Behind a square box on a mast, a camera stands on a slim post with a whip aerial beside it. This arm carries both.

- Datum: the box's flat rear wall, 57 mm wide, and the upper of two 5.5 mm holes in it. The lower hole is 24 mm below.
- The camera post stands on a level face 23 mm above the datum hole, 112 mm behind the wall. It is 14 mm across and has an M6 thread in its foot.
- The aerial's M12 socket passes down through the same face, 38 mm behind the wall. Its thread is 14 mm long and takes a 6 mm nut.
- Camera and post weigh 0.35 kg. A snagged lead may pull down with 50 N at the post.
- The mast tilts, outdoors.
- One arm is needed.

One level face and one upright face call for a plain angle, so I cut a strip of mild steel and bend it once, with a 5 mm inside radius. Once drilled and bent it is painted, as bare steel would rust outdoors.

The level leg is 128 mm long and the upright 58 mm. The strip is 32 mm wide, well inside the box's wall. Its weakest place is the upper screw hole in the upright, where 26.5 mm of width is left. A 50 N pull acting 110 mm away gives 5.5 N m, and at 4.76 mm thickness that is 55 MPa. The 12.3 mm hole for the aerial, nearer the pull, sees 50 MPa. The camera alone causes a small part of that.

The thickness also leaves enough of the aerial's 14 mm thread for its nut. A 6.6 mm hole takes the post's screw, and two 5.5 mm holes in the upright match those in the box.

CAD program (CadQuery, mm):

```python
"""Camera arm."""

import cadquery as cq

PLATE_3_16 = 4.76
CLEAR = {3: 3.4, 4: 4.5, 5: 5.5, 6: 6.6, 8: 9, 10: 11, 12: 13.5, 14: 16, 16: 17.5}
BULKHEAD_HOLE = 12.3  # for M12 glands, sockets and switches
MAST_TOP = 1764
CAP_T = 5
ARM_SCREW_ZS = (132, 156)
BOX_Z = MAST_TOP + CAP_T
ARM_W, ARM_L, ARM_DROP, ARM_TOP, ARM_T, ARM_R, ANTENNA_OUT, CAMERA_OUT = 32, 128, 58, 1948, PLATE_3_16, 5, 38, 112


def folded_angle(length, foot, height, thickness, radius):
    """Sheet with one bend along x: the foot lies on z = 0 toward +y, the upright's back on y = 0."""
    bend = radius + thickness
    return (
        cq.Workplane("YZ")
        .moveTo(foot, 0)
        .lineTo(foot, thickness)
        .lineTo(bend, thickness)
        .tangentArcPoint((thickness, bend), relative=False)
        .lineTo(thickness, height)
        .lineTo(0, height)
        .lineTo(0, bend)
        .tangentArcPoint((bend, 0), relative=False)
        .close()
        .extrude(length / 2, both=True)
    )


def make_camera_arm():
    """Drawn as it is folded; on the mast its long leg is on top and points to the rear.

    The origin is on the box's wall, level with the top face and 23 mm above the datum hole; on the mast z points down.
    """
    return (
        folded_angle(ARM_W, ARM_L, ARM_DROP, ARM_T, ARM_R)
        .copyWorkplane(cq.Workplane("XY", origin=(0, 0, ARM_T)))
        .pushPoints([(0, ANTENNA_OUT)])
        .hole(BULKHEAD_HOLE)
        .copyWorkplane(cq.Workplane("XY", origin=(0, 0, ARM_T)))
        .pushPoints([(0, CAMERA_OUT)])
        .hole(CLEAR[6])
        .copyWorkplane(cq.Workplane("XZ"))
        .pushPoints([(0, ARM_TOP - BOX_Z - z) for z in ARM_SCREW_ZS])
        .hole(CLEAR[5])
    )


result = make_camera_arm()
```
